A rope-climbing robot grips its rope in a grooved sheave, and a sprung roller presses the rope into the groove. This part carries the roller and passes the spring's force to it. Distances run outward from the sheave's axis.

- Roller: a 6001 bearing (12 × 28 × 8 mm, inner ring 17.1 mm outside), centred at 69 mm, on a 12 mm pin 30 mm long.
- Guide: a square channel of 20.5 × 20.5 mm, along which the part slides 5 mm inward and 3.2 mm outward.
- Spring: 18 mm outside, 13 mm inside. Its end lies at 89 mm and presses with 185 N, or 222 N when the part is furthest out.
- The sheave's rim has a radius of 54 mm and must never be touched.
- Wet, gritty rope runs past.
- 20 a year.

The part has to slide freely in a wet channel, hold a bearing and carry up to 222 N. Printed PA12 does that at 20 a year without a tool, and it doesn't rust.

It is a 20 × 20 mm block, which leaves 0.5 mm of play across the channel. A 9.6 mm slot makes two cheeks of 5.2 mm, joined by a 5 mm bridge under the spring. The spring is wider than the slot, so it pushes mostly on the cheeks.

Low round lands inside the slot narrow it to 8.5 mm at the bearing. They can touch only the inner ring, so the outer ring turns freely. The pin's holes are 12.25 mm. The pin presses on them with 222 / (2 × 5.2 × 12) = 1.8 MPa, which is little for nylon.

The cheeks begin at 60 mm. At full inward travel they stand at 55 mm, 1 mm clear of the sheave.

The part in CadQuery (millimetres):

```python
"""Pinch fork."""

import cadquery as cq

PLAY = 0.5
BEARINGS = {"6801": (12, 21, 5, 14.9), "6805": (25, 37, 7, 28.8), "6001": (12, 28, 8, 17.1), "6005": (25, 47, 12, 32)}  # bore, outside, width, inner ring
ROPE_D = 10
SHEAVE_R = 50
FORK_FROM, FORK_TO, FORK_W, FORK_T = 60, 89, 20, 20


def disc(x, d, h):
    return cq.Workplane("XY", origin=(x, 0, 0)).circle(d / 2).extrude(h / 2, both=True)


PINCH_R = SHEAVE_R + (ROPE_D + BEARINGS["6001"][1]) / 2

bore, _, width, race = BEARINGS["6001"]
slot = cq.Workplane("XY", origin=(FORK_FROM, 0, 0)).box(2 * (FORK_TO - FORK_FROM - 5), FORK_W, width + 1.6)
fork = (
    cq.Workplane("XY", origin=((FORK_FROM + FORK_TO) / 2, 0, 0))
    .box(FORK_TO - FORK_FROM, FORK_W, FORK_T)
    .edges("|Z")
    .fillet(1)
    .cut(slot)
    .union(disc(PINCH_R, race - 0.1, FORK_T))
    .cut(disc(PINCH_R, race, width + PLAY))
    .cut(disc(PINCH_R, bore + PLAY / 2, 2 * FORK_T))
)

result = fork
```
